Rinse water for a wafer dryer arrives in one line and must reach eight nozzles evenly. Design the piece that shares it out.

It is clamped on a flat steel pad, 30 x 170 mm, on the outside of the bowl. Measure from the pad's middle, positive toward the back, and outward from its face. The pad has M4 threads 10.5 either side of its centreline, at −64.5, −10.5 and 43.5. The nozzles screw in from the pad's side, on the centreline, at a pitch of 18 from −73.5 to 52.5. Their stems are M8 x 1 and 7 long. O-rings on the pad seal against the same face.

The supply comes from the back through a G1/4 fitting, 12 above the face and parallel to it.

Deionised water flows at up to 8 L/min and 2.1 bar; nitrogen at up to 2.4 bar then blows the line empty. The bowl reaches about 60 °C. The water must pick up neither metal nor particles. Yearly quantity: 200.

Deionised water attacks many materials and carries off what it dissolves, so the manifold is PVDF, which stays clean in it and is firm at 60 °C. At 200 a year it is cut from bar, 30 x 170 x 22 mm, and needs no mould.

One gun-drilled bore of 10 mm feeds all nozzles. At 8 L/min the water enters at 133 cm³/s / 0.785 cm² = 1.7 m/s. That is worth ½ x 1,000 x 1.7² = 1.4 kPa, under 1% of the supply pressure, so the first and last nozzle spray alike.

The bore's axis lies 12 mm above the face, in line with the fitting. This leaves 7 mm of wall, exactly the length of a nozzle's stem, so no stem stands up in the flow. The bore is 163 mm deep and ends just past the last nozzle, with no long dead end.

Six 4.5 mm holes take the clamping screws between the nozzles, with 3.2 mm of wall to the bore.

CAD program (OpenSCAD, mm):

```openscad
// Water manifold.

$fn = 96;

PAD_W = 30;
PAD_L = 170;
NOZZLE_STEP = 18;
NOZZLE_MIDDLE = -10.5;  // the row is centred on the wafers, with one nozzle before the first and one behind the last
NOZZLE_Y = [for (k = [0:7]) NOZZLE_MIDDLE + NOZZLE_STEP * (k - 3.5)];
WATER_SCREWS = [for (x = [-10.5, 10.5], k = [-1:1]) [x, NOZZLE_MIDDLE + k * 3 * NOZZLE_STEP]];
WATER_H = 22;
WATER_BORE = 10;
LONG_BORE_Z = 12;
WATER_BORE_L = 163;
NOZZLE_THREAD = 8;
G14 = 13.16;  // G1/4 port
G14_PITCH = 1.337;
eps = 0.01;

// The cutters start at their mouth and run along +z.
module drill(d, depth) {
    translate([0, 0, -eps])
        cylinder(d = d, h = depth + eps);
}

// A drilling with its 118 degree point, where it steps down or meets another.
module passage(d, depth) {
    rotate_extrude()
        polygon([
            [0, -eps],
            [d / 2, -eps],
            [d / 2, depth],
            [0, depth + d / 2 / tan(59)]
        ]);
}

// A tapped port; its tap drill goes two pitches deeper.
module port(thread, pitch, depth) {
    drill(thread, depth);
    passage(round((thread - pitch) * 10) / 10, depth + 2 * pitch);
}

module manifold() {
    difference() {
        translate([-PAD_W / 2, -PAD_L / 2, 0])
            cube([PAD_W, PAD_L, WATER_H]);

        // inlet
        translate([0, PAD_L / 2, LONG_BORE_Z])
            rotate([90, 0, 0]) {
                passage(WATER_BORE, WATER_BORE_L);
                port(G14, G14_PITCH, 10);
            }

        for (y = NOZZLE_Y)
            translate([0, y, 0])
                drill(NOZZLE_THREAD, LONG_BORE_Z);

        for (p = WATER_SCREWS)
            translate(p)
                drill(4.5, WATER_H + eps);
    }
}

manifold();
```
